Two things turn about the main axis of the spring drive: the switching shaft's hub below the base plate and the change-over fork above it. One fixed part has to carry both. Heights count from the plate's top.

The plate is 12.7 mm thick, with a 40 mm bore and three M8 threads on a 28.5 mm radius. The hub runs on two ball bearings, 30 x 55 x 13 mm, which stand from 19 to 45 mm below. The fork has a 25 mm bore and its underside is at 41.5 mm; with the latch on it, it reaches 55.8 mm. An 18 mm oil pipe runs up through the middle. Between 30 and 39.5 mm a wheel's rim passes 16.5 mm from the axis.

Side loads are about 650 N at 37 mm below and 500 N at 46 mm above. Oil, up to 90 °C. 300 a year.

Fork and hub must share one axis, so both seats are on a single piece, turned from C45 with a 19 mm bore that clears the pipe by 0.5 mm all round.

A flange 72 mm across and 8 mm thick is screwed to the plate. The 39.96 mm spigot centres it in the bore and runs on to 19 mm below, where its step of 5 mm locates the bearings. They sit on 30 mm, held by a circlip.

Above the flange the neck is also 30 mm across, which leaves 1.5 mm to the passing wheel. At 41.5 mm it steps down to 24.94 mm: the step carries the fork, the smaller end is its pivot, and a second circlip keeps fork and latch down.

Stress is small. At the neck's foot, 500 N x 38 mm = 19 Nm on a section modulus of 2,220 mm³ gives 9 MPa. The sizes come from the bearings, the pipe and the wheel.

The model, in OpenSCAD:

```openscad
// Centre stud.

$fn = 96;
eps = 0.01;

MODULE = 3;
TEETH = 40;
DIAL_MODULE = 2;
PINION_TEETH = 36;
DIAL_TEETH = 72;
INPUT_R = 134;
INPUT_AT = -169.5;
CRANK_R = 125;
INDEX_SPAN = 139;
DIAL_R = DIAL_MODULE * (PINION_TEETH + DIAL_TEETH) / 2;
CRANK_AT = INPUT_AT + corner(INPUT_R, CRANK_R, MODULE * TEETH);
DIAL_AT = CRANK_AT + corner(CRANK_R, DIAL_R, INDEX_SPAN);
STUD_BOLTS = [for (a = around(3, DIAL_AT + 60)) xy(28.5, a)];
WHEEL_T = 9.53;
FORK_Z = 41.5;
LATCH_T = 4.76;
LATCH_Z = FORK_Z + WHEEL_T;

function xy(r, angle) = [r * cos(angle), r * sin(angle)];

// The angle between the sides a and b of a triangle.
function corner(a, b, opposite) =
    acos((a * a + b * b - opposite * opposite) / (2 * a * b));

function around(count, first = 0) =
    [for (k = [0 : count - 1]) first + 360 / count * k];

function groove(r, root, z0, z1) = [[r, z0], [root, z0], [root, z1], [r, z1]];

// The fillet between a flange's top at z and a shaft of radius r.
function root_fillet(r, z, radius) =
    [for (a = [270 : -7.5 : 180]) [r + radius, z + radius] + xy(radius, a)];

module centre_stud_blank() {
    clip = LATCH_Z + LATCH_T + 0.2;
    rotate_extrude()
        polygon([
            [9.5, -50], [14.4, -50], [15, -49],
            each groove(15, 14.3, -46.6, -45),
            [15, -19], [19.98, -19], [19.98, 0], [36, 0], [36, 8],
            each root_fillet(15, 8, 2),
            [15, FORK_Z], [12.47, FORK_Z],
            each groove(12.47, 11.95, clip, clip + 1.3),
            [12.47, 60], [12, 61], [9.5, 61]
        ]);
}

difference() {
    centre_stud_blank();
    for (p = STUD_BOLTS)
        translate([p[0], p[1], -eps])
            cylinder(d = 9, h = 8 + 2 * eps);
}
```
